Two links like arms of a parallelogram carry the front of a folding wheelchair's seat. Design the link.

- Pivots: 230 mm apart, each an M8 bolt in a plain bush 12 mm outside and 21 long, which is pressed into the link.
- Foot: its axis lies 21 mm above a chassis rail and between two lugs 21.4 mm apart. The link lies along the rail when folded and swings up by about 94 degrees.
- A 16 mm cross tube is welded between the two links, 60 mm from the foot's axis, so that they move together.
- Load: 420 N of compression each with a 159 kg rider, doubled when dropping off a kerb.
- Folded and unfolded daily, outdoors; 1,000 a year.

The load is small: a 20 mm tube with a 2.5 mm wall carries about 15 kN even beside a weld, against 840 N. What sets the size is the bush. A 12 mm hole across a 20 mm tube leaves 4 mm at each side, 71 mm² in all, so the kerb drop gives 12 MPa there. The 20 mm also fits between the lugs with the bush standing a little proud.

I saw 6061-T6 tube to 254 mm, which leaves 12 mm beyond each pivot. As the link swings up, the corner of its end passes 15.6 mm from the axis, so it clears the rail 21 mm away.

Both holes are reamed after the cross tube is welded on. Welding pulls the pair slightly, and bushes out of line would bind each time the seat folds.

The part in build123d (millimetres):

```python
"""Strut."""

from build123d import *

TUBE_D, TUBE_WALL = 20, 2.5  # the link's tube
BUSH_D = 12
STRUT_L = 230
BOTTOM = (Align.CENTER, Align.CENTER, Align.MIN)


def drill(diameter, depth, points, way=(0, 0, -1)):
    """Holes in the open part, from the points along way."""
    with Locations(*[Plane(point, z_dir=way) for point in points]):
        Cylinder(diameter / 2, depth, align=BOTTOM, mode=Mode.SUBTRACT)


def ring(outside, inside):
    return Face(Wire.make_circle(outside / 2), [Wire.make_circle(inside / 2)])


STRUT_END = 12

with BuildPart() as strut:
    extrude(Plane.YZ.offset(-STRUT_END) * ring(TUBE_D, TUBE_D - 2 * TUBE_WALL), STRUT_L + 2 * STRUT_END)
    drill(BUSH_D, TUBE_D, [(u, 0, TUBE_D / 2) for u in (0, STRUT_L)])

result = strut.part
```
